- Connects a reducer to the moulded tyre of a robot's drive wheel.
- Datum: the reducer's output face, 40 mm in diameter. It has a 20 mm pilot bore 6 deep, and eight places at 45° on a 31.5 mm circle: seven M5 threads 10 deep and one 5 mm dowel standing 6 proud.
- Tyre: 160 mm outside, 144 inside, 40 wide, starting at the datum face. It must not creep or walk off.
- A 3 mm cap, 135.4 mm across, closes the outer side flush, on a spacer with an 8 mm long M5 stud at the centre.
- Loads: up to 700 N radial, 342 N sideways, 34 N m when the tyre slips, 51 N m motor peak.
- Dry indoor floors, some spills. 400 a year.

The tyre must run true to the reducer, so pilot, flange face and rim are turned in one chucking from a C45 slug. The hub is then drilled and blackened.

A 19.98 mm spigot, 4 mm long, centres it in the pilot. The 8 mm web lets M5 x 16 screws reach 8 mm into the reducer. At 5 kN each, seven screws hold about 66 N m by friction (7 x 5,000 x 0.12 x 0.01575), above the 51 N m peak, and the dowel clocks the hub.

The rim is 6 mm thick. Two grooves, 6 mm wide and 2 deep, stop the tyre from walking sideways and still leave 4 mm of steel. The land between them is knurled against creep: 34 N m is about 470 N at that radius. Inside, the hub is hollow to 132 mm to save weight, with a 3 mm deep rebate that seats the cap flush.

The part in build123d (millimetres):

```python
"""Wheel hub. z = 0 is the face on the reducer's output flange."""

import math
from build123d import *

WHEEL_D, WHEEL_W, TYRE_T, RIM_T, HUB_WEB, CAP_T = 160, 40, 8, 6, 8, 3
KEY_Z, KEY_W, KEY_DEPTH = (6, 26), 6, 2  # the grooves in the rim that lock the tyre
OUTPUT_PCD, OUTPUT_PILOT = 31.5, 20  # ISO 9409-1-31.5-7-M5
CLEAR = {3: 3.4, 4: 4.5, 5: 5.5, 6: 6.6, 8: 9}


def sin(degrees):
    return math.sin(math.radians(degrees))


def cos(degrees):
    return math.cos(math.radians(degrees))


def ring(pcd, count, start=0):
    return [(pcd / 2 * cos(start + k * 360 / count), pcd / 2 * sin(start + k * 360 / count)) for k in range(count)]


WHEEL_DOWEL, *WHEEL_HOLES = ring(OUTPUT_PCD, 8, 90)


def holes(plane, spots, d, depth=13):
    with Locations(plane), Locations(*spots):
        Hole(d / 2, depth)


def turned(profile):
    """Adds the solid of a half section [(r, z), ...] about z."""
    revolve(Face(Wire.make_polygon([(r, 0, z) for r, z in profile])), Axis.Z)


def rim_profile():
    """(r, z) across the wheel's rim, where hub and tyre meet: two grooves, and between them the land, drawn without its knurl."""
    r = WHEEL_D / 2 - TYRE_T
    return [(r, 0), *[spot for z in KEY_Z for spot in ((r, z), (r - KEY_DEPTH, z), (r - KEY_DEPTH, z + KEY_W), (r, z + KEY_W))], (r, WHEEL_W)]


r, spigot = WHEEL_D / 2 - TYRE_T, OUTPUT_PILOT / 2 - 0.01
bore, rebate = r - RIM_T, r - RIM_T + 2
with BuildPart() as hub:
    turned([(0, -4), (spigot - 0.5, -4), (spigot, -3.5), (spigot, 0), *rim_profile(), (rebate + 0.5, WHEEL_W), (rebate, WHEEL_W - 0.5), (rebate, WHEEL_W - CAP_T), (bore, WHEEL_W - CAP_T), (bore, HUB_WEB), (0, HUB_WEB)])
    holes(Plane.XY, WHEEL_HOLES, CLEAR[5])
    holes(Plane.XY, [WHEEL_DOWEL], 5.1)
    holes(Plane.XY, [(0, 0)], 5)

result = hub.part
```
